This is the sliding half of a telescopic detector arm, set by hand over 150 mm of travel. Measure from its lower end: the first 12 mm are fixed for good in a fork with a 20.1 mm seat, and the rest slides in an outer tube of 20.2 mm bore. An M5 screw in the outer tube's collar stands 18 mm from the datum when the arm is pushed in and 168 mm when it is drawn out; its tip must stop the travel there, keep the head from turning and, when tightened, hold the arm at any setting between. The head, 0.9 kg, hangs up to 270 mm beyond the collar, metal would disturb its coils, and one arm is built a year for outdoor work.

The tube must be stiff and free of metal. Phenolic laminate is both, and comes as stock tube. I saw 20 mm tube with a 3 mm wall to 250 mm, which leaves 0.2 mm of play in the outer tube.

One groove does all three of the screw's jobs. It is milled 6 mm wide for the 5 mm tip, so the head can turn only slightly, and 1.5 mm deep, which leaves 1.5 mm of wall. It runs from 13 to 170.5 mm. When the screw's axis reaches 168 mm, the tip's edge meets the end of the groove and the travel stops. At the other end the groove has 2.5 mm to spare, so it does not limit the arm there.

Tightened, the tip presses on the groove's floor and holds the arm where it is set. Head and tube weigh about 10 N; with a friction of 0.2 at the tip and at the wall opposite, that takes 10 / (2 × 0.2) = 25 N, which fingers reach easily on an M5 screw. To move the arm, slacken the screw by half a turn only: two turns lift the tip 1.6 mm, out of the groove, and nothing then stops the tube from sliding out.

Drawn out, 82 mm of tube still lies beyond the screw to steady the head. Bending there is 9 N × 0.27 m = 2.4 N·m, about 5 MPa in the grooved section.

The part in CadQuery (millimetres):

```python
"""Lower shaft. Slides in the detector shaft; z = 0 is glued into the fork. The lock screw's tip runs in its groove, keeps the head upright and stops it."""

import cadquery as cq

EDGE = 0.5  # half the groove's spare width over the screw's 5 mm tip
TUBE_D = 20
LOWER_D, LOWER_WALL, LOWER_L, SHAFT_REACH = 20, 3, 250, 150  # the shaft is a telescope, and stands pushed in; drawn out, it brings the head down to the ground
LOCK_L = 12
LOCK_GROOVE, LOCK_GROOVE_DEPTH = 6, 1.5
FORK_SEAT = 12
LOCK_RUN = [FORK_SEAT + LOCK_L / 2 + z for z in (-2, SHAFT_REACH - EDGE)]  # the centres of the groove's round ends


def groove_cutter(width, z0, z1, floor):
    """An end mill's way along z in the +x side of a tube or rod, down to x = floor."""
    return (
        cq.Workplane("YZ")
        .workplane(offset=floor)
        .center(0, (z0 + z1) / 2)
        .slot2D(z1 - z0 + width, width, 90)
        .extrude(TUBE_D)
    )


result = (
    cq.Workplane("XY")
    .circle(LOWER_D / 2)
    .circle(LOWER_D / 2 - LOWER_WALL)
    .extrude(LOWER_L)
    .cut(groove_cutter(LOCK_GROOVE, *LOCK_RUN, LOWER_D / 2 - LOCK_GROOVE_DEPTH))
)
```
